End frame of a beach drawing robot; two a year, one design for both ends. Datum: outer face y = 0, centreline x = 0, sand z = 0.
- Beam: square tube, 45 mm outside, 41 inside, centre z 81, starting at y 15; M5 cross bolts at y 34 and 55. Leads leave its top at y 45.
- Two roller axles: x ±55, z 51, each in 608 bearings (8 x 22 x 7) at y 0–7 and 29–36, with an M8 nut behind.
- Roller load: up to 50 N, 98 mm outside the face.
- Two NEMA 17 motors behind the face, x ±55, z 150, adjustable 8 mm up and down; warm, on a tenth of the time.
- One motor's lead goes out and back through the wall at x ±36, z 100; its plug is 7.5 mm across.
- Belt bracket: four M4 screws at x ±20, z 122 and 144, seat y 15; pull 124 N.
- Top, z 194: circuit board on M3 screws, 108.5 x 75 mm apart, first row at y 11, columns at x -69.75 and 38.75. Also on M3 screws: display box at x -69.75, y 36 and 61; battery pocket at x 54.25 and 69.75, y 86. Only one of the two frames carries these; all their nuts sit under the deck.
- Salt air, 30 °C sun.

Two pieces a year with this many interfaces suit one filament print. PETG stands the motors' warmth better than PLA.

It prints with the 6 mm motor wall on the bed. Both bearing seats of each axle then rise upright and in line. Each seat has twelve flats, 21.92 mm across, which yield to the 22 mm ring. A 50 N roller load puts 50 x 130.5 / 29 = 225 N on the outer seat, so a cradle under the beam joins both bosses.

A 40.7 mm square spigot enters the tube for 60 mm. Its top channel, 20 mm wide, lets the leads out above the cross bolts. Those holes are teardrops because they print lying down.

Upright slots let the motors slide to tighten their belts. A 60 mm wide pad takes the bracket in heat-set inserts, tied to the spigot by a yoke and ribs. The deck is 93 mm deep to hold the board's last row at 86 mm, and stands on two 5 mm gussets.

The model, in CadQuery:

```python
"""Housing. Wall, deck, axle bosses and beam spigot in one print, the same at both ends."""

import math
import cadquery as cq

CLEAR = {3: 3.4, 4: 4.5, 5: 5.5, 8: 8.2}  # clearance holes
INSERT = {3: (4, 6), 4: (5.6, 8)}  # heat-set, drawn as melted in: hole, length
BEARING_D = 22
BEARING_W = 7
MOTOR_HOLES = 31
MOTOR_PILOT = 22
MOTOR_PILOT_H = 2
LEAD_IN = 0.5
BEAM, BEAM_LEN, BEAM_Z = 45, 2000, 81
BEAM_WALL = 2
BEAM_START = 15
SPAN = BEAM_LEN + 2 * BEAM_START
CROSS_BOLTS = (34, 55)  # from each housing's outer face
ROLLER_D = 102
AXLE_PITCH = 110
AXLE_Z = ROLLER_D / 2
HOUSING_W, WALL, SHOULDER_Z, WAIST_Z = 166, 6, 122, 92
DECK_Z, DECK_D, DECK_T, GUSSET_T, GUSSET_NOSE = 194, 93, 6, 5, 10
GRID_X, GRID_Y, GRID_COLUMNS, GRID_ROWS, GRID_FIRST, GRID_HOLE = 15.5, 25, 10, 4, 11, 3.2
BOSS_R, BOSS_LEN, BOSS_CUP_R = 21, 48, 16
BEARING_SPAN, SEAT_D, SEAT_FLATS, SEAT_SHOULDER = 36, 21.92, 12, 19  # across flats, for a 608 bearing
TRAP_FLATS, TRAP_DEPTH = 5.8, 2.4  # for M3 nuts under the deck
MOTOR_Z, MOTOR_TRAVEL, SHAFT_SLOT = 150.2, 8, 8  # the axle distance suits a 280 mm belt
WIRE_X, WIRE_Z, WIRE_HOLE = 36, 100, 8
SEAM_LEN, SEAM_DEPTH = 68, 0.6
SPIGOT, SPIGOT_END, CHANNEL_W, CHANNEL_D = BEAM - 2 * BEAM_WALL - 0.3, 75, 20, 13
PAD_W, PAD_FACE, PAD_BOTTOM, PAD_TOP, PAD_X, PAD_ZS = 60, BEAM_START, 115, 151, 20, (122, 144)
CRADLE_PLAY, RIB_END = 0.4, 26
COLUMNS = [(k - (GRID_COLUMNS - 1) / 2) * GRID_X for k in range(GRID_COLUMNS)]
FAR_ROWS = [SPAN - GRID_FIRST - k * GRID_Y for k in range(GRID_ROWS)]
SIDES = (-1, 1)
AXLE_XS = [side * AXLE_PITCH / 2 for side in SIDES]
PAD_HOLES = [(side * PAD_X, z) for side in SIDES for z in PAD_ZS]


def front(y):
    """The upright plane at y, drawn in x and z; it faces -y."""
    return cq.Workplane("XZ", origin=(0, y, 0))


def span(plane, a0, a1, b0, b1):
    """A rectangle on the plane, by its limits."""
    return plane.moveTo((a0 + a1) / 2, (b0 + b1) / 2).rect(abs(a1 - a0), abs(b1 - b0))


def over_corners(flats, sides):
    """The diameter over the corners of a regular polygon, from its width across flats."""
    return flats / math.cos(math.pi / sides)


def teardrop(plane, r):
    """A hole that prints lying down, with its roof toward +x, on the plane."""
    c = r / math.sqrt(2)
    return plane.moveTo(c, -c).lineTo(r * math.sqrt(2), 0).lineTo(c, c).threePointArc((-r, 0), (c, -c)).close()


POCKET_HOLES = [(x, FAR_ROWS[3]) for x in COLUMNS[:2]]
BOARD_POSTS = [(x, y) for x in (COLUMNS[2], COLUMNS[9]) for y in (FAR_ROWS[0], FAR_ROWS[3])]
CONSOLE_HOLES = [(COLUMNS[9], y) for y in FAR_ROWS[1:3]]
DECK_BOLTS = CONSOLE_HOLES + POCKET_HOLES + BOARD_POSTS

half, waist, inner = HOUSING_W / 2, AXLE_PITCH / 2 + BOSS_R, BEARING_SPAN - BEARING_W
centres, seat = [(x, AXLE_Z) for x in AXLE_XS], BEAM / 2 + CRADLE_PLAY
motors = [(x, MOTOR_Z) for x in AXLE_XS]

# The wall's lower corners run round the axle bosses
diagonal = BOSS_R / math.sqrt(2)
housing = (
    front(0)
    .moveTo(waist, AXLE_Z)
    .lineTo(waist, WAIST_Z)
    .lineTo(half, SHOULDER_Z)
    .lineTo(half, DECK_Z)
    .lineTo(-half, DECK_Z)
    .lineTo(-half, SHOULDER_Z)
    .lineTo(-waist, WAIST_Z)
    .lineTo(-waist, AXLE_Z)
    .threePointArc((-AXLE_PITCH / 2 - diagonal, AXLE_Z - diagonal), (-AXLE_PITCH / 2, AXLE_Z - BOSS_R))
    .lineTo(AXLE_PITCH / 2, AXLE_Z - BOSS_R)
    .threePointArc((AXLE_PITCH / 2 + diagonal, AXLE_Z - diagonal), (waist, AXLE_Z))
    .close()
    .extrude(-WALL)
)

# Deck with its grid of mounting holes, on two gussets
deck = (
    span(cq.Workplane("XY", origin=(0, 0, DECK_Z)), -half, half, 0, DECK_D)
    .pushPoints([(x, SPAN - y) for x in COLUMNS for y in FAR_ROWS])
    .circle(GRID_HOLE / 2)
    .extrude(-DECK_T)
)
traps = (
    cq.Workplane("XY", origin=(0, 0, DECK_Z - DECK_T))
    .pushPoints([(-x, SPAN - y) for x, y in DECK_BOLTS])
    .polygon(6, over_corners(TRAP_FLATS, 6))
    .extrude(TRAP_DEPTH)
)
housing = housing.union(deck.cut(traps))
for x in (half - GUSSET_T, -half):
    gusset = (
        cq.Workplane("YZ", origin=(x, 0, 0))
        .polyline([(WALL, SHOULDER_Z), (DECK_D, DECK_Z - GUSSET_NOSE), (DECK_D, DECK_Z), (WALL, DECK_Z)])
        .close()
        .extrude(GUSSET_T)
    )
    housing = housing.union(gusset)

# A cradle under the beam joins the two axle bosses; a yoke and two ribs tie it to the spigot and the brackets' pad
cradle = (
    front(WALL)
    .center(0, AXLE_Z)
    .slot2D(AXLE_PITCH + 2 * BOSS_R, 2 * BOSS_R)
    .extrude(WALL - BEARING_SPAN)
)
edge = [(AXLE_PITCH / 2, AXLE_Z + BOSS_R), (PAD_W / 2, WAIST_Z), (PAD_W / 2, PAD_TOP)]
yoke = front(WALL).polyline(edge + [(-x, z) for x, z in reversed(edge)]).close().extrude(WALL - PAD_FACE)
ribs = span(front(PAD_FACE), -PAD_W / 2, PAD_W / 2, AXLE_Z, PAD_BOTTOM - CRADLE_PLAY).extrude(PAD_FACE - RIB_END)
housing = housing.union(cradle).union(yoke).union(ribs)
housing = housing.cut(
    span(front(BEAM_START), -seat, seat, BEAM_Z - seat, PAD_BOTTOM).extrude(BEAM_START - BEARING_SPAN)
)
# Holes for heat-set inserts, 1 deeper than the insert
hole, length = INSERT[4]
housing = housing.cut(front(PAD_FACE).pushPoints(PAD_HOLES).circle(hole / 2).extrude(length + 1))

# A cup round each axle's inner nut
housing = housing.union(
    front(BEARING_SPAN)
    .pushPoints(centres)
    .circle(BOSS_R)
    .pushPoints(centres)
    .circle(BOSS_CUP_R)
    .extrude(BEARING_SPAN - BOSS_LEN)
)

# Bearing seats as printed: their flats yield to the outer rings. The hexagon between them bridges into six ledges for each ring
for y in (0, inner):
    housing = housing.cut(
        front(y).pushPoints(centres).polygon(SEAT_FLATS, over_corners(SEAT_D, SEAT_FLATS)).extrude(-BEARING_W)
    )
housing = housing.cut(
    front(BEARING_W).pushPoints(centres).polygon(6, over_corners(SEAT_SHOULDER, 6)).extrude(BEARING_W - inner)
)
for x, z in centres:
    for y, turn in ((0, 1), (BEARING_SPAN, -1)):
        housing = housing.cut(
            cq.Workplane(
                obj=cq.Solid.makeCone(
                    BEARING_D / 2 + LEAD_IN,
                    BEARING_D / 2 - LEAD_IN,
                    2 * LEAD_IN,
                    cq.Vector(x, y, z),
                    cq.Vector(0, turn, 0),
                )
            )
        )

# Spigot for the beam, with a cable channel and two cross holes
spigot = (
    front(BEAM_START)
    .center(0, BEAM_Z)
    .rect(SPIGOT, SPIGOT)
    .extrude(BEAM_START - SPIGOT_END)
    .edges("|Y")
    .fillet(3)
    .faces(">Y")
    .edges()
    .chamfer(2 * LEAD_IN)
)
channel = span(
    front(BEAM_START), -CHANNEL_W / 2, CHANNEL_W / 2, BEAM_Z + SPIGOT / 2 - CHANNEL_D, BEAM_Z + BEAM / 2
).extrude(BEAM_START - SPIGOT_END)
housing = housing.union(spigot).cut(channel)
for y in CROSS_BOLTS:
    housing = housing.cut(
        teardrop(cq.Workplane("YZ", origin=(0, y, BEAM_Z)), CLEAR[5] / 2).extrude(BEAM / 2, both=True)
    )

# Motor slots: the motor slides up to tighten its belt
screws = [(x + i * MOTOR_HOLES / 2, z + j * MOTOR_HOLES / 2) for x, z in motors for i in SIDES for j in SIDES]
housing = housing.cut(
    front(0)
    .pushPoints(motors)
    .slot2D(2 * MOTOR_TRAVEL + SHAFT_SLOT, SHAFT_SLOT, 90)
    .pushPoints(screws)
    .slot2D(2 * MOTOR_TRAVEL + CLEAR[3], CLEAR[3], 90)
    .pushPoints([(side * WIRE_X, WIRE_Z) for side in SIDES])
    .circle(WIRE_HOLE / 2)
    .extrude(-WALL)
)
pilot = MOTOR_PILOT + 0.4
housing = housing.cut(
    front(WALL).pushPoints(motors).slot2D(2 * MOTOR_TRAVEL + pilot, pilot, 90).extrude(MOTOR_PILOT_H + 0.4)
)

# Fine crease between the motors
housing = housing.cut(
    cq.Workplane("YZ")
    .polyline([(0, MOTOR_Z - SEAM_DEPTH), (SEAM_DEPTH, MOTOR_Z), (0, MOTOR_Z + SEAM_DEPTH)])
    .close()
    .extrude(SEAM_LEN / 2, both=True)
)

result = housing
```
